Design the screwed head of a single-acting lift cylinder, 600 a year.

- Datum: the top face of the cylinder's sleeve, 58 mm outside diameter.
- The sleeve has an M48 × 1.5 thread 19 mm deep. Below a relief, a 44 mm bore runs from 26 to 52 mm down.
- A chromed 32 mm rod slides through. It must be guided, kept off bare metal, wiped clean of dust and sealed against the oil film it brings up.
- The space below holds air and a little leaked oil, which must not creep out past the thread. A breather 44 mm down must stay open.
- The piston ends its stroke against the head, 36 mm below the datum, with up to 20 kN.
- When the mast is down, only 22 mm are free above the datum.
- Fitters change the seals on site, with a hand tool from the side.

All the faces that guide the rod must run true to each other, so I turn the gland from cast iron bar with pilot, grooves and thread in one chucking.

The pilot is 43.97 mm, which centres it in the 44 mm bore, and carries an O-ring that keeps oil from the thread. The lower end lies 36 mm down and is the piston's stop. The 20 kN load the thread, about 14 mm long, with roughly 20 MPa.

The bore is 32.5 mm, so the iron stays clear of the chrome. From below, its grooves take a 9.7 mm guide tape, a rod seal and a wiper. The tape does the guiding.

The flange is 58 mm, flush with the sleeve, and 14 mm high, which leaves 8 mm under the lowered mast. That is too little for a hexagon on top, so two 5 mm holes in the flange's side take a hook spanner.

The model, in FreeCAD:

```python
"""Gland."""

import FreeCAD as App
import Part
from FreeCAD import Vector

ROD_D = 32
SLEEVE_D = 58
GLAND_THREAD = 48
GLAND_IN = 36
GLAND_OUT = 14
GLAND_PILOT, GLAND_O_RING = 44, (40.8, -33, -30.3)  # grooves: diameter, from, to
GLAND_GROOVES = [GLAND_O_RING, (45.5, -4, 0)]
ROD_SEAL = (39, -14, -8)
WIPER = (38, 8, 12)
PILOT_PLAY = 0.03
METAL_GAP = 0.5
ROD_GUIDE = (35, -27.7, -18)
SIDES = (1, -1)


def turned(profile):
    """A profile of (diameter, height) revolved about the Z axis."""
    points = [Vector(d / 2, 0, z) for d, z in profile]
    half = Part.Face(Part.makePolygon(points + points[:1]))
    return half.revolve(Vector(0, 0, 0), Vector(0, 0, 1), 360)


def groove(d, low, high):
    return turned([(d, low), (d + 10, low), (d + 10, high), (d, high)])


bore, pilot = ROD_D + METAL_GAP, GLAND_PILOT - PILOT_PLAY
gland = turned([(bore, -GLAND_IN), (pilot - 1, -GLAND_IN), (pilot, 0.5 - GLAND_IN), (pilot, -20), (GLAND_THREAD, -18),
                (GLAND_THREAD, 0), (SLEEVE_D, 0), (SLEEVE_D, GLAND_OUT - 2), (SLEEVE_D - 4, GLAND_OUT), (bore, GLAND_OUT)])
for sizes in GLAND_GROOVES:
    gland = gland.cut(groove(*sizes))
for d, start, end in (ROD_GUIDE, ROD_SEAL, WIPER):
    gland = gland.cut(Part.makeCylinder(d / 2, end - start, Vector(0, 0, start)))
for s in SIDES:
    # for a hook spanner: 5 deep, the cutter runs 1 past the rim
    gland = gland.cut(Part.makeCylinder(5 / 2, 5 + 1, Vector(s * (SLEEVE_D / 2 - 5), 0, 5), Vector(s, 0, 0)))

result = gland.removeSplitter()
Part.show(result)
```
